- Links two air pistons to a cross shaft whose rollers work a valve's cam.
- Datum: the shaft's axis, at mid-width.
- Shaft: 11.99 mm, with a flat 10 mm wide, 5.3 mm above its axis. It must neither turn nor slide. Rollers start 34.8 mm either side of the middle and bend the shaft with up to 67 N·m.
- Behind: two piston rods at ±28 mm, ends 10 mm thick. Each end face stands at 8.5 mm, with a 4.5 mm cross eye 5.1 mm further back. The rods must be free to align themselves.
- Ahead: four springs, 12.5 mm across, at ±25.5 by ±15 mm, about 43 N each. Their rear ends lie 7 mm behind the datum.
- Clear space: a rod tail comes to 9 mm ahead, a cylinder to 21 mm behind, covers to 27 mm above and below.
- Thrust: 1.9 kN forward, 1.8 kN back. Greased room air.
- Yearly need: 400.

The stresses are modest and the work is mostly drilling and slotting, so I mill the yoke from 303, which cuts freely and does not rust.

It is 69.6 mm wide and fills the space between the rollers. The 12.02 mm shaft bore runs through in one reamed pass and backs the shaft up as it bends. An M6 hole from the top takes a set screw onto the flat.

At the rear is an open clevis with a 12.6 mm slot. The piston rods push on its floor, so 4 mm pins carry only the return pull: 0.9 kN each, 35 MPa in double shear. The loose eyes let the rods align.

The springs sit in pockets 14 mm wide and 15 mm deep, 1.5 mm wider than the coils. The body is 48 mm high to hold them, but the clevis needs only 24 mm. The front face is 8 mm ahead of the shaft and clears the rod's tail by 1 mm.

The model, in FreeCAD:

```python
"""Yoke."""

import FreeCAD as App
import Part
from FreeCAD import Vector

PRESS, SLIP = 0.02, 0.02  # the clevis pins' holes are so much under nominal size, the shaft's bore so much over
ROLLER_W = 15
PIN_D = 12
PLATE_Y = 65
RAIL_T = 15
CARRIER_H = 48
ARM_OUT = PLATE_Y - RAIL_T - 0.2
SHAFT_SEAT = PIN_D + SLIP
YOKE_FRONT, YOKE_BACK, YOKE_REAR, YOKE_W = -8, 9.5, 19.5, 2 * (ARM_OUT - ROLLER_W)
CLEVIS_X, CLEVIS_W, CLEVIS_H, CLEVIS_PIN_X, CLEVIS_PIN_D = 8.5, 12.6, 24, 13.5, 4
SPRING_AT = (25.5, 15)
SPRING_POCKET = 14
YOKE_POCKET = 15
BORE_Y = 28
X, Y, Z = Vector(1, 0, 0), Vector(0, 1, 0), Vector(0, 0, 1)
SIDES = (-1, 1)
SPRINGS = [(s * SPRING_AT[0], t * SPRING_AT[1]) for s in SIDES for t in SIDES]


def block(x, length, height):
    """A box across the yoke's width, from x on, centred in y and z."""
    return Part.makeBox(length, YOKE_W, height, Vector(x, -YOKE_W / 2, -height / 2))


def sunk(d, depth, point, normal):
    """A round cutter that goes into a face from a point, against its outward normal."""
    return Part.makeCylinder(d / 2, depth, point, -normal)


yoke = block(YOKE_FRONT, YOKE_BACK - YOKE_FRONT, CARRIER_H)
yoke = yoke.fuse(block(YOKE_FRONT, YOKE_REAR - YOKE_FRONT, CLEVIS_H)).removeSplitter()
yoke = yoke.cut(block(CLEVIS_X, YOKE_REAR, CLEVIS_W))

for s in SIDES:
    top = Vector(CLEVIS_PIN_X, s * BORE_Y, CLEVIS_H / 2)
    yoke = yoke.cut(sunk(CLEVIS_PIN_D - PRESS, CLEVIS_H, top, Z))
for y, z in SPRINGS:
    yoke = yoke.cut(sunk(SPRING_POCKET, YOKE_POCKET, Vector(YOKE_FRONT, y, z), -X))
yoke = yoke.cut(sunk(6, CARRIER_H / 2, Vector(0, 0, CARRIER_H / 2), Z))
yoke = yoke.cut(sunk(SHAFT_SEAT, YOKE_W, Vector(0, YOKE_W / 2, 0), Y))

result = yoke.removeSplitter()
Part.show(result)
```
